Design the hub that joins the legs, frame ribs and motor plate of a coaxial micro helicopter, and centres the motors on the mast. Datums are the mast axis and the motor plate's underside; depths run down from there, angles from the tail.

- Plate: 13 mm centre hole, 1.5 mm thick, two 2.4 mm holes at radius 10.5, at 45 and 225 degrees.
- Mast bearing: 6 mm outside, 2.6 wide, lower face at depth 2.2. Its inner ring and the shaft's end must turn freely.
- Four 2 mm carbon legs at 45, 135, 225 and 315 degrees, sloping 44 degrees below level. Their axes meet the mast at depth 8.8. The deck also holds each leg, at depth 70, and the middle of its foot lies at depth 116.
- Front and rear rib pairs, 8 mm between inner faces, with M2 holes 13 mm from the axis.
- Two side ribs, 1 mm thick, in the mast's cross plane, with 2.6 mm holes 11 mm out, which leave room round the screws. All rib holes are at depths 9.5 and 16.5.
- Motors start 22 mm from the axis.

A hard landing brings 15 N along each leg and 15 N across it. We build 100 a year.

Four sloping sockets, crossed lugs and a bearing seat would take many set-ups to mill from solid. At 100 a year I print the hub in PA12, then mill the surfaces that locate.

The core is a 13.5 mm tube with a 10.5 mm bore. A 27 mm flange carries the plate, and a 12.96 mm spigot centres it. The bearing drops into a 6.05 mm seat on a 1.3 mm floor. The floor's 5 mm hole keeps it off the inner ring and leaves room for the shaft's end. Seat and spigot share one axis, so the bearing alone centres the motors.

Each leg has a 14 mm deep socket of 2.3 mm, which leaves room for glue. Over π x 2 x 14 = 88 mm², 15 N is only 0.17 MPa. The 15 N across acts at the foot, 66 mm down the leg from the deck, and bends the leg at the deck with 15 x 66 = 990 N mm. The deck acts as a pivot and the socket holds the leg's end stiffly, so up to half of that, 495 N mm, reaches the boss's root. On the 5.5 mm boss, bored 2.3 mm (15.8 mm³), this is 31 MPa, against about 45 MPa for printed PA12.

An 8 mm wide lug fills the gap between the paired ribs and takes through bolts. A 5.5 mm thick cross lug lies against the side ribs, with 1.7 mm pilots for tapping screws. The leg bosses end about 19 mm out, clear of the motors.

The part in FreeCAD (millimetres):

```python
"""Leg hub. The mast's axis is z and the tail lies toward +x; heights are from the floor, with the motor plate's underside at z = 120."""

import FreeCAD as App
import Part
from FreeCAD import Vector
from math import cos, radians, sin, sqrt

DRIVE_TURN = 45  # the motors and the plate's two screws lie on this diagonal
GLUE = 0.1
PRINT_PLAY = 0.3
LEAD_IN = 0.3
M2_CLEAR = 2.2
PILOT_D = 1.7
PILOT_DEPTH = 5.8
PLATE_T = 1
RIB_GAP = 8  # between the two front ribs, and between the two rear ribs
HUB_SCREW_R, HUB_BOLT_R, HUB_SCREWS_Z = 11, 13, (103.5, 110.5)
LEG_D, LEG_ANGLE, LEG_START = 2, 44, 10
FOOT_D = 8
FOOT_XY = 78.5
LEG_TURNS = (135, 225, 315, 45)  # the two front legs first
FOOT_S = FOOT_XY * sqrt(2) / cos(radians(LEG_ANGLE))
LEG_APEX = FOOT_D / 2 + FOOT_S * sin(radians(LEG_ANGLE))
STUB_BEARING = (2.5, 6, 2.6)
NOSE_WALL = 0.5  # width of the ledge under the bearing, which touches only its outer ring
MOTOR_Z = 120  # the motors' faces and the underside of their plate
HUB_Z, HUB_TUBE_D, HUB_BORE, HUB_FLANGE_D, HUB_FLANGE_T = 96, 13.5, 10.5, 27, 2.5
HUB_SPIGOT_D, HUB_SPIGOT_L, HUB_SPIGOT_PLAY = 13, 0.9, 0.04
HUB_LUG_R, HUB_LUG_Z, LUG_T = 16, (100.5, 113.5), 5.5
HUB_POCKET_R, HUB_POCKET = 8.6, (3.6, 5)
LEG_BOSS_D, LEG_BOSS_S = 5.5, 24
PLATE_SCREW_R, BOSS_D = 10.5, 5.2
FOOT_BEARING_Z, FOOT_FLOOR_T = 117.8, 1.3  # this bearing centres the leg hub, and so the motors, on the mast


def on_leg(angle, s=0):
    """A point on a leg, and the direction down the leg."""
    a, slope = radians(angle), radians(LEG_ANGLE)
    down = Vector(cos(a) * cos(slope), sin(a) * cos(slope), -sin(slope))
    return Vector(0, 0, LEG_APEX) + down * s, down


def plate_screw(side, z):
    """A point on the axis of one of the plate's two screws."""
    a = radians(DRIVE_TURN)
    return Vector(side * PLATE_SCREW_R * cos(a), side * PLATE_SCREW_R * sin(a), z)


(lug_z, lug_top), seat_d = HUB_LUG_Z, STUB_BEARING[1] + GLUE / 2
lug_h = lug_top - lug_z
hub_top = MOTOR_Z + HUB_SPIGOT_L

tube = Part.makeCylinder(HUB_TUBE_D / 2, MOTOR_Z - HUB_Z, Vector(0, 0, HUB_Z))
flange = Part.makeCylinder(HUB_FLANGE_D / 2, HUB_FLANGE_T, Vector(0, 0, MOTOR_Z - HUB_FLANGE_T))
spigot = Part.makeCylinder((HUB_SPIGOT_D - HUB_SPIGOT_PLAY) / 2, HUB_SPIGOT_L, Vector(0, 0, MOTOR_Z))
top_edges = [e for e in spigot.Edges if e.BoundBox.ZMin > MOTOR_Z + HUB_SPIGOT_L / 2]
spigot = spigot.makeChamfer(LEAD_IN, top_edges)
bosses = [
    Part.makeCylinder(BOSS_D / 2, PILOT_DEPTH + 1, plate_screw(side, MOTOR_Z - PILOT_DEPTH - 1))
    for side in (1, -1)
]
ribs = Part.makeBox(2 * HUB_LUG_R, RIB_GAP, lug_h, Vector(-HUB_LUG_R, -RIB_GAP / 2, lug_z))
lugs = Part.makeBox(LUG_T, 2 * HUB_LUG_R, lug_h, Vector(-PLATE_T / 2 - LUG_T, -HUB_LUG_R, lug_z))
hub = tube.multiFuse([flange, spigot, ribs, lugs] + bosses).removeSplitter()

for side in (1, -1):
    corner = Vector(side * HUB_POCKET_R - HUB_POCKET[0] / 2, -HUB_POCKET[1] / 2, lug_z)
    hub = hub.cut(Part.makeBox(*HUB_POCKET, lug_h, corner))

leg_bosses = [
    Part.makeCylinder(LEG_BOSS_D / 2, LEG_BOSS_S - LEG_START + 2, *on_leg(a, LEG_START - 2))
    for a in LEG_TURNS
]
hub = hub.multiFuse(leg_bosses).removeSplitter()

holes = []
for a in LEG_TURNS:
    holes.append(Part.makeCylinder((LEG_D + PRINT_PLAY) / 2, LEG_BOSS_S, *on_leg(a, LEG_START)))
    holes.append(
        Part.makeCone(LEG_D / 2, LEG_D / 2 + 2 * LEAD_IN, 2 * LEAD_IN, *on_leg(a, LEG_BOSS_S - 2 * LEAD_IN))
    )

bore_top = FOOT_BEARING_Z - FOOT_FLOOR_T
bore_h = FOOT_BEARING_Z - HUB_Z
holes.append(Part.makeCylinder(HUB_BORE / 2, bore_h, Vector(0, 0, bore_top - bore_h)))
holes.append(Part.makeCylinder(STUB_BEARING[1] / 2 - NOSE_WALL, MOTOR_Z - HUB_Z, Vector(0, 0, HUB_Z)))
holes.append(Part.makeCylinder(seat_d / 2, hub_top - FOOT_BEARING_Z, Vector(0, 0, FOOT_BEARING_Z)))
holes.append(Part.makeCone(seat_d / 2, seat_d / 2 + LEAD_IN, LEAD_IN, Vector(0, 0, hub_top - LEAD_IN)))

for side in (1, -1):
    holes.append(Part.makeCylinder(PILOT_D / 2, PILOT_DEPTH, plate_screw(side, MOTOR_Z - PILOT_DEPTH)))

for z in HUB_SCREWS_Z:
    for side in (1, -1):
        holes.append(
            Part.makeCylinder(M2_CLEAR / 2, RIB_GAP, Vector(side * HUB_BOLT_R, -RIB_GAP / 2, z), Vector(0, 1, 0))
        )
        holes.append(
            Part.makeCylinder(
                PILOT_D / 2, LUG_T, Vector(-PLATE_T / 2 - LUG_T, side * HUB_SCREW_R, z), Vector(1, 0, 0)
            )
        )

for hole in holes:
    hub = hub.cut(hole)

result = hub.removeSplitter()
Part.show(result)
```
